A small relief valve protects a cryopump's vessel from more than 20 kPa. Its cap, your part, closes the body, backs the spring, guides the poppet, limits its lift and lets the gas out to the room. 400 a year.

Datum is the end face of the body, 40 mm across, on which the cap seats. Depths go into the body.

- Body: M30 x 1 thread, 10 mm deep, in stainless 304.
- Poppet: a 23 mm disc whose back lies at 13 mm when shut. It may lift 2.5 mm, no more. Its 4.9 mm stem points outward and ends 3 mm outside the datum.
- Spring: 12 mm outside, 0.7 mm wire, round the stem. It must be 11 mm long with the valve shut, where it gives 2.9 N; at full lift it gives 3.6 N.

With the pump upright the axis lies level, so the poppet's weight hangs on the guide. Its O-ring seals on a 16 mm circle and stands 0.5 mm proud, so it forgives only a little tilt. The cap is unscrewed for cleaning.

Three of the five jobs meet on the axis, so a central boss does most of the work. It is 9.5 mm across and fits inside the spring's 10.6 mm, keeping it centred. It ends at a depth of 10.5 mm, where the poppet's back meets it after 2.5 mm of lift.

The 5 mm bore through boss and rim guides the stem over 13.5 mm. With 0.1 mm of play the poppet can tilt by 0.1 / 13.5 x 16 = 0.12 mm across its seal, which the O-ring takes up.

The spring rests on a floor at 2 mm, which gives it its 11 mm. Round it is a 24 mm cup. Six 4 mm vents on a 19 mm circle pass outside the spring, 75 mm² in all.

The plug is 8 mm long, with 6 mm of M30 x 1. A 2 mm relief behind the thread lets the 40 mm rim seat flat. The cap is turned from 304 bar, the guide reamed, and cup and vents milled.

The model, in CadQuery:

```python
"""Relief cap."""

import cadquery as cq

RELIEF_D = 40
RELIEF_L = 24
RELIEF_RIM = 3
RELIEF_SEAT = 7
RELIEF_THREAD = (30, 1)
POPPET_T = 4
POPPET_LIFT = 2.5
RELIEF_PLUG = 8
SPRING_CUP = 24
POPPET_GUIDE = 5
GUIDE_BOSS = 9.5
RELIEF_SPRING = dict(wire=0.7, outer=12, active_coils=5, free_length=21, fitted_length=11)  # opens at 14 kPa
POPPET_BACK = RELIEF_SEAT + POPPET_T - RELIEF_L
CUP_FLOOR = POPPET_BACK + RELIEF_SPRING["fitted_length"]


def disc(d, z0, z1):
    return cq.Workplane("XY", origin=(0, 0, z0)).circle(d / 2).extrude(z1 - z0)


def groove(d0, d1, z0, z1):
    return cq.Workplane("XY", origin=(0, 0, z0)).circle(d1 / 2).circle(d0 / 2).extrude(z1 - z0)


RELIEF_VENTS = (
    cq.Workplane("XY", origin=(0, 0, CUP_FLOOR))
    .polarArray(19 / 2, 0, 360, 6)
    .circle(4 / 2)
    .extrude(RELIEF_RIM - CUP_FLOOR)
)

plug = (
    disc(RELIEF_THREAD[0], -RELIEF_PLUG, 0)
    .cut(groove(RELIEF_THREAD[0] - 1.6, RELIEF_THREAD[0], -2, 0))
)

result = (
    disc(RELIEF_D, 0, RELIEF_RIM)
    .faces(">Z").edges().chamfer(1)
    .union(plug)
    .cut(disc(SPRING_CUP, -RELIEF_PLUG, CUP_FLOOR))
    .union(disc(GUIDE_BOSS, POPPET_BACK + POPPET_LIFT, CUP_FLOOR))  # guides stem and spring, and stops the lift
    .cut(disc(POPPET_GUIDE, POPPET_BACK, RELIEF_RIM))
    .cut(RELIEF_VENTS)
)
```
